Needed: 50,000 lids a year for the gear case of a robot vacuum's right side brush, each also carrying the 28 g motor on top. From the brush shaft's axis (x inward, y aft, z up), the case's flange ends at z 14, with radii of 17 mm round (0, 0), (13, 11.6) and (26, 0) and 14.4 mm round (43.4, 0), and ears that 2.9 mm screws pass on their way to the chassis at (6, -21), (-2, 26.4) and (39, 22). The shaft's 4.4 mm journal ends at z 15.6 and brings about 7 N; 2 mm gear pins at (13, 11.6) and (26, 0) also end there, with 5.6 mm gear hubs below them up to z 11.75 and 13.85 and gate marks inside 4.6 mm; the motor at (43.4, 0) has a 6.4 mm boss 1.5 mm high and M2 threads 8.5 mm to either side along y.

The chassis screws already pass through the case's ears, so I give the lid matching ears with 3.2 mm holes and let the same three screws clamp the whole stack. It needs no screws of its own.

A journal and two gear hubs rub on it, so it is moulded in acetal and needs no bushes. The plate is 1.6 mm thick, just more than the motor's boss, which centres in a 6.5 mm hole; the motor's screws have 2.3 mm holes. The journal runs in 4.6 mm.

The gear pins end level with the lid's top, so their blind holes continue into 4.4 mm caps. One hub stops lower than the other, and a boss comes down to z 11.9 to meet it, which leaves 0.15 mm of play. Round each pin hole a 4.6 mm relief, 0.4 mm deep, clears the gear's gate mark.

CAD program (FreeCAD, mm):

```python
"""Right side lid."""

import math
import FreeCAD as App
import Part
from FreeCAD import Vector

SIDES = (1, -1)  # aft and fore of the motor's axis, for its two screws
CLEAR = {2.2: 2.5, 2.9: 3.2}
MODULE = 0.6
PINION_TEETH = 12
GEAR_TEETH = 46
CENTRES = MODULE * (PINION_TEETH + GEAR_TEETH) / 2
FACES = (6.8, 2.4, 1.8)
PLANES = (2, 9.1, 11.8)
CASE_T, CASE_H, CASE_R, CASE_NOSE = 1.6, 14, 17, 14.4
GEAR_PIN = 2
JOURNAL_D = 4.4
CAN_BOSS = 6.4
CAN_SCREWS = 8.5
PIN_Z, PIN_L, PIN_CAP = -0.4, 16, 0.7  # the gear pins are shut in between blind holes
GEAR_HUB, GATE_RELIEF = 5.6, (4.6, 0.4)  # a hub bears on the lid with its rim only, outside the vestige of its gate
SIDE_FOLD = 13
SIDE_AXES = [(0, 0), (-SIDE_FOLD, math.sqrt(CENTRES**2 - SIDE_FOLD**2)), (-2 * SIDE_FOLD, 0), (-2 * SIDE_FOLD - CENTRES, 0)]
SIDE_EARS = [(-6, -21), (2, 26.4), (-39, 22)]


def polar(r, degrees, centre=(0, 0)):
    return Vector(centre[0] + r * math.cos(math.radians(degrees)), centre[1] + r * math.sin(math.radians(degrees)), 0)


def hull(*circles):
    """Tangent outline round circles (centre, radius), taken anticlockwise."""
    pairs = list(zip(circles, (*circles[1:], circles[0])))
    normals = [math.degrees(math.atan2(q[1] - p[1], q[0] - p[0]) - math.acos((r - s) / math.dist(p, q))) for (p, r), (q, s) in pairs]
    edges = []
    for ((centre, r), (after, s)), a, b in zip(pairs, (normals[-1], *normals), normals):
        end = polar(r, b, centre)
        edges.append(Part.Arc(polar(r, a, centre), polar(r, a + (b - a) % 360 / 2, centre), end).toShape())
        edges.append(Part.LineSegment(end, polar(s, b, after)).toShape())
    return Part.Face(Part.Wire(edges))


def slab(face, z0, z1):
    return face.translated(Vector(0, 0, z0)).extrude(Vector(0, 0, z1 - z0))


def pin(d, z0, z1, draft=0, at=(0, 0)):
    """A round boss or core, d across at z0."""
    base, axis, length = Vector(*at, z0), Vector(0, 0, z1 - z0), abs(z1 - z0)
    if not draft:
        return Part.makeCylinder(d / 2, length, base, axis)
    return Part.makeCone(d / 2, d / 2 - length * math.tan(math.radians(draft)), length, base, axis)


LID_SEATS = (PLANES[1] + FACES[1] + 0.4, CASE_H)


def lid_seats(axes):
    return [pin(GEAR_HUB + 0.1, CASE_H, LID_SEATS[0], 1, axes[1]), *[pin(4.4, CASE_H + CASE_T, PIN_Z + PIN_L + 0.2 + PIN_CAP, at=at) for at in axes[1:3]]]


def lid_bores(axes):
    """Blind holes for the two gear pins, each with a relief for its gear's gate."""
    return [pin(GEAR_PIN + 0.04, z, PIN_Z + PIN_L + 0.2, at=at).fuse(pin(GATE_RELIEF[0], z, z + GATE_RELIEF[1], at=at)) for at, z in zip(axes[1:3], LID_SEATS)]


def side_outline():
    return hull((SIDE_AXES[0], CASE_R), (SIDE_AXES[1], CASE_R), (SIDE_AXES[3], CASE_NOSE), (SIDE_AXES[2], CASE_R))


def side_flange(z0, z1):
    return [slab(side_outline(), z0, z1), *[slab(hull((at, 3.6), ((at[0] * 0.7 - 5, at[1] * 0.5), 4.5)), z0, z1) for at in SIDE_EARS]]


def make_left_side_lid():
    top, motor = CASE_H + CASE_T, SIDE_AXES[3]
    flange, *others = [*side_flange(CASE_H, top), *lid_seats(SIDE_AXES)]
    lid = flange.multiFuse(others).removeSplitter()
    holes = [pin(JOURNAL_D + 0.2, CASE_H, top), pin(CAN_BOSS + 0.1, CASE_H, top, at=motor), *[pin(2.3, CASE_H, top, at=(motor[0], s * CAN_SCREWS)) for s in SIDES]]
    holes += lid_bores(SIDE_AXES) + [pin(CLEAR[2.9], CASE_H, top, at=at) for at in SIDE_EARS]
    for hole in holes:
        lid = lid.cut(hole)
    return lid.removeSplitter()


part = make_left_side_lid()

result = part.mirror(Vector(0, 0, 0), Vector(1, 0, 0))
Part.show(result)
```
